Two of these run lengthwise under the deck of a 10 t coil cart, each directly below one side of the load. Please design one.

- It fits between two cross members whose facing walls are 1,250 mm apart and whose centre lines are 1,410 mm apart. Their walls close its ends. They are boxes 160 mm high with 16 mm outside corners, so these walls are flat over the middle 128 mm only.
- Deck plate above, frame underside below: 160 mm between them.
- Half the payload, 49 kN, may stand anywhere along it, at worst at mid-length. The load may also sit a little to one side.
- Ties and outriggers are welded to both upright sides, so both need a flat face.
- Indoors, painted. We build 120 a year.

Load slightly off the centre line twists the beam, and parts are welded to both of its sides. A closed box suits both needs better than an I-section. I use 160 x 160 x 8 mm in S355, sawn square at 1,250 mm, so it needs no machining beyond one hole. At its top and bottom walls the cross members' round corners leave a groove, about 2 mm wide at the wall's inside and 16 mm at its outside, which must be filled with weld, flush on top for the deck and flush below for the drive bracket's pad at one end and the casters' rocker at the other.

Taken as simply supported at the cross members' centre lines, it bends with 49 kN x 1.41 m / 4 = 17.3 kN m. A section modulus of about 223 cm³ makes that 78 MPa.

Once both ends are welded shut the box is airtight, so an 8 mm hole in the underside vents it. The hole sits at mid-length, where tension is highest. Its edge may see about three times the plain stress, some 235 MPa, which is still below the 355 MPa yield.

The part in CadQuery (millimetres):

```python
"""Girder."""

import cadquery as cq

BEAM_WALL = 8
BOX, BOX_R = 160, 16  # girders and cross members
CASTER_X = -760
DRIVE_X = 650
GIRDER_L = DRIVE_X - CASTER_X - BOX
VENT_D = 8


def box_section(length):
    inside = BOX - 2 * BEAM_WALL
    bore = cq.Workplane("XY").box(length, inside, inside).edges("|X").fillet(BOX_R - BEAM_WALL)
    return cq.Workplane("XY").box(length, BOX, BOX).edges("|X").fillet(BOX_R).cut(bore)


vent = (
    cq.Workplane("XY", origin=(0, 0, -BOX / 2))
    .circle(VENT_D / 2)
    .extrude(3 * BEAM_WALL / 2, both=True)
)
girder = box_section(GIRDER_L).cut(vent)  # vents the closed box

result = girder
```
